This housing carries a lathe spindle's rear roller bearing. Stations run tailward from the inner end of the casting's 160 mm bore; angles start at the top and run anticlockwise, seen from the tail.

- Casting: bore ends at 35, on a face with eight M8 threads on 179 mm, from 22.5°. Water at 3 bar enters and leaves at 14, to cool the bearing.
- Bearing: 130 mm outside, at 2 to 36, up to 7.9 kN radial, with the brake holding. A cap clamps it from the front with six M5 screws on 142 mm, from 0°.
- Shaft: labyrinth ring 100 mm, 36 to 45; nut 110 mm, 45 to 63.
- Cover: 162 mm bore, seated at 51; six M5 on 183 mm, from 0°; two 8 mm dowels on 180 mm, at 45° and 225°, 12 deep. They bring 370 N m and 5.2 kN sideways from a brake.
- Encoder parts: M4 screws at 53, on radius 65.5 at 38° and radius 69.9 at 61° and 79°.

400 a year.

Bearing, casting and cooling water meet in one ring here. I turn it from quenched and tempered 42CrMo4 hollow bar, grind bore and spigot, and polish it; an inhibitor in the water keeps rust off.

The spigot is 159.99, ground to the measured casting bore with 0.01 of play at most, because it lines up the shaft. A groove 12 wide takes the water round the bearing, with 11 mm of steel between them; an O-ring groove on each side seals it.

The outer ring stops on a 119 shoulder. Behind it a 101 throat leaves 0.5 round the labyrinth ring, and a 114 recess leaves 2 round the nut.

The flange is 198 across and 16 thick. Each dowel carries 370 / 0.18 = 2.1 kN plus 2.6 kN, which is 4,700 / (8 x 12) = 49 MPa on its hole. The cap's threads start 4 deep, so that its short screws have free length to stretch and keep their preload.

The part in CadQuery (millimetres):

```python
"""Rear housing.

Stations (_X) in this program are the brief's plus 295. The solid has z = 0 at the brief's station 0,
with z running toward the tail and x pointing up.
"""

import cadquery as cq
from math import cos, radians, sin

SLIP = 0.04  # play of caps, spacers and sliding fits, on the diameter
SNUG = 0.01  # most play of the registers that line up the bearings and the tail; each is ground to suit its measured bore
EDGE = 1
CORD_GROOVE = 4
CORD_SINK = 5
PITCH = {4: 0.7, 5: 0.8, 6: 1, 8: 1.25, 10: 1.5, 12: 1.75}
CLEARANCE = {4: 4.5, 5: 5.5, 6: 6.6, 8: 9, 14: 16}
HEAD = {4: 7, 5: 8.5, 6: 10, 8: 13}
THREAD_L = 12  # usual depth of the small blind threads
REAR_SEAT_X = 330
REAR_BORE = 160
REAR_WALL_X = 295
GRINDING_RELIEF = (0.3, 2.5)
HEAD_SINK = 9  # depth of the M8 screws' counterbores
REAR_ROLLER = (85, 130, 34)
REAR_NUT = (85, 110, 18)
SEAL_GAP = 0.5
REAR_D = 198
REAR_ROLLER_X = 297
REAR_NUT_X = 340
REAR_RING_X = REAR_ROLLER_X + REAR_ROLLER[2]
REAR_LAND_D = 100
REAR_OUTER_LAND_D = 119
REAR_GROOVE_X, REAR_GROOVE_W, REAR_GROOVE_D, REAR_SEALS_X = 311, 12, 152, (300.5, 322)
COVER_X = 346
COVER_BORE = 162
PILOT_L = 2
REAR_SCREWS, REAR_CAP_SCREWS, COVER_SCREWS = (179, 8, 22.5), (142, 6, 0), (183, 6, 0)
COVER_DOWELS = (180, 2, 45)
DOWEL_D = 8
STRETCH_L = 4  # the bearing cap's screws run free this far into the housing, to keep their preload
READER_SCREWS = ((69, -11), (69, 11))
READER_ANGLE = 70
CLIP_ANGLE = READER_ANGLE - 32
CLIP_R = 75
CLIP_REACH = 9.5
CLIP_SCREW = tuple(round((CLIP_R - CLIP_REACH) * way(radians(CLIP_ANGLE)), 3) for way in (cos, sin))
READER_THREAD_L = 9


def section(zero, *corners):
    """Half section of a round piece, from corners given as (diameter, station)."""
    return cq.Workplane("XZ").polyline([(d / 2, x - zero) for d, x in corners]).close()


def band(inner, outer, z, width):
    """Half section of a groove or ring that is centred on z."""
    return section(-z, (inner, -width / 2), (outer, -width / 2), (outer, width / 2), (inner, width / 2))


def undercut(d, z, way):
    """Half section of the grinding relief in a seat of diameter d, which runs from its shoulder at z that way."""
    depth, width = GRINDING_RELIEF
    return band(d - 2 * depth, d + 2 * depth, z + way * width / 2, width)


def seal_groove(bore, z):
    return band(bore - CORD_SINK, bore, z, CORD_GROOVE)


def drilled(d, depth):
    """A blind hole below z = 0, with the drill's point."""
    return section(0, (0, 0), (d, 0), (d, -depth), (0, -depth - 0.3 * d)).revolve().val()


def tapped(d, depth):
    """A blind thread below z = 0; the core hole runs three pitches further."""
    core, end = round(d - PITCH[d], 1), depth + 3 * PITCH[d]
    return section(
        0, (0, 0), (d, 0), (d, -depth), (core, -depth), (core, -end), (0, -end - 0.3 * core)).revolve().val()


def places(body, plane, pattern):
    """Places of a ring of screws or dowels on a face of the body."""
    circle, count, first = pattern
    return body.copyWorkplane(cq.Workplane(plane)).polarArray(circle / 2, first, 360, count)


READER_HOLES = [
    (cq.Location((0, 0, 0), (0, 0, 1), READER_ANGLE) * cq.Location((x, y, 0))).toTuple()[0][:2]
    for x, y in READER_SCREWS]

zero, spigot, pilot = REAR_WALL_X, REAR_BORE - SNUG, COVER_BORE - SLIP
bore, throat, recess, end = REAR_ROLLER[1], REAR_LAND_D + 2 * SEAL_GAP, REAR_NUT[1] + 4, COVER_X + PILOT_L
rearward = cq.Plane((0, 0, COVER_X - zero), (1, 0, 0), (0, 0, 1))  # looks toward the tail
forward = cq.Plane((0, 0, 0), (1, 0, 0), (0, 0, -1))  # looks toward the nose
flange = COVER_X - REAR_SEAT_X

housing = section(
    zero, (bore + EDGE, zero), (spigot - 2 * EDGE, zero), (spigot, zero + EDGE), (spigot, REAR_SEAT_X), (REAR_D, REAR_SEAT_X),
    (REAR_D, COVER_X), (pilot, COVER_X), (pilot, end - EDGE / 2), (pilot - EDGE, end), (recess, end), (recess, REAR_NUT_X - 1),
    (throat, REAR_NUT_X - 1), (throat, REAR_RING_X + 1.5), (REAR_OUTER_LAND_D, REAR_RING_X + 1.5), (REAR_OUTER_LAND_D, REAR_RING_X),
    (bore, REAR_RING_X), (bore, zero + EDGE / 2)).revolve()
housing = housing.cut(band(REAR_GROOVE_D, REAR_BORE, REAR_GROOVE_X - zero, REAR_GROOVE_W).revolve())
for x in REAR_SEALS_X:
    housing = housing.cut(seal_groove(REAR_BORE, x - zero).revolve())
housing = housing.cut(undercut(spigot, REAR_SEAT_X - zero, -1).revolve())
housing = housing.cut(undercut(bore, REAR_RING_X - zero, -1).revolve())

housing = places(housing, rearward, REAR_SCREWS).cboreHole(CLEARANCE[8], HEAD[8] + 1, HEAD_SINK, flange)
housing = places(housing, rearward, COVER_SCREWS).hole(5, flange)
housing = places(housing, rearward, COVER_DOWELS).hole(DOWEL_D, flange)
for tool in (drilled(CLEARANCE[5], STRETCH_L), tapped(5, STRETCH_L + THREAD_L)):
    housing = places(housing, forward, REAR_CAP_SCREWS).cutEach(lambda place: tool.moved(place), True)

reader_thread = tapped(4, READER_THREAD_L)
housing = (
    housing.copyWorkplane(cq.Workplane("XY", origin=(0, 0, end - zero)))
    .pushPoints([*READER_HOLES, CLIP_SCREW])
    .cutEach(lambda place: reader_thread.moved(place), True)
)

result = housing
```
